- Surrounds a screwdriver bit and turns with it at 1,000 rpm. It pushes a hardened swing tube aside and holds two hardened jaws open.
- Datum: the mouth of a separate tip, which ends at z = 10 and screws in from below with M8 x 0.75, 6 mm long.
- Bit: 5 mm, with a collar 6.6 across whose top is at z = 83.5. The sleeve hangs on that collar.
- Spring above: 7.2 inside, 8.6 outside, seated at z = 125.5, 9 to 13.5 N.
- Chuck face at z = 142.5; it must stop the sleeve after 6 mm of travel.
- Plastic bush, 9.96 to 10.06 as fitted. It runs over everything from z = 21 to 125.
- Room: a 10.5 mm slit at bit changes.
- 200 a year.

Hardened parts rub on a turning surface, so the sleeve is 42CrMo4, turned from bar, hardened and ground. It is tempered tough, because only 0.95 mm of wall stands outside the M8 thread.

The ground diameter is 9.9. That gives 0.06 to 0.16 mm of play in the bush and 0.3 mm a side in the slit. It runs from the tip up to z = 125.5, so the bush never leaves it.

Inside, a 7.3 mm bore clears the collar and ends at z = 83.5. This step rests on the collar and sets how far the sleeve hangs down. Above it the bore is 5.2, close round the bit.

At the spring's seat the outside drops to a 6.8 mm neck, which centres the spring. The neck ends at z = 136.5, so its end meets the chuck after exactly 6 mm.

The part in build123d (millimetres):

```python
"""Bit sleeve. Holds the swing tube aside and the jaws open. About the mouth of its tip."""

from build123d import *

UP = (0, 0, 1)
DOWN = (0, 0, -1)
CARRIAGE_Z = 344
CHUCK_Z = -37
BIT_COLLAR_Z = 248
SLEEVE_D, SLEEVE_Z, SLEEVE_SEAT_Z, SLEEVE_TRAVEL = 9.9, 164.5, 290, 6  # the sleeve is ground to run free in a 10 bush, which narrows when it is pressed into its seat
SLEEVE_BORE = 7.3
BIT_BORE = 5.2
TIP_L = 10
TIP_THREAD = 8
TIP_GRIP = 6
FROM_TOP = (Align.CENTER, Align.CENTER, Align.MAX)
CUT = Mode.SUBTRACT


def facing(point, way, across=None):
    """The place at point whose z looks along way, and whose x along across."""
    return Plane(origin=point, x_dir=across, z_dir=way).location


def spots(way, points):
    return [facing(p, way) for p in points]


def outline(plane, corners):
    """A sketch of straight sides; a corner's third number is its radius."""
    with BuildSketch(plane) as sketch:
        with BuildLine():
            Polyline(*[c[:2] for c in corners], close=True)
        make_face()
        for u, v, r in (c for c in corners if len(c) == 3 and c[2]):
            fillet(sketch.vertices().sort_by_distance((u, v, 0))[0], r)
    return sketch.sketch


def turned(profile, mode=Mode.ADD):
    """Revolves (radius, z) corners about z."""
    revolve(outline(Plane.XZ, profile), Axis.Z, mode=mode)


def drilled(d, depth, way=UP, points=((0, 0, 0),)):
    """Holes in a face that looks along way."""
    with Locations(*spots(way, points)):
        Cylinder(d / 2, depth, align=FROM_TOP, mode=CUT)


to_grind = 0

r, neck, seat, step = SLEEVE_D / 2, 3.4, SLEEVE_SEAT_Z - SLEEVE_Z, BIT_COLLAR_Z - SLEEVE_Z
top = CARRIAGE_Z + CHUCK_Z - SLEEVE_TRAVEL - SLEEVE_Z
with BuildPart() as sleeve:
    turned([(0, TIP_L), (r - 0.1, TIP_L), (r + to_grind, TIP_L + 4 * (0.1 + to_grind)), (r + to_grind, seat), (neck, seat), (neck, top), (0, top)])
    drilled(TIP_THREAD, TIP_GRIP + 2, DOWN, [(0, 0, TIP_L)])
    drilled(SLEEVE_BORE, step, DOWN)
    drilled(BIT_BORE, top, DOWN)

result = sleeve.part
```
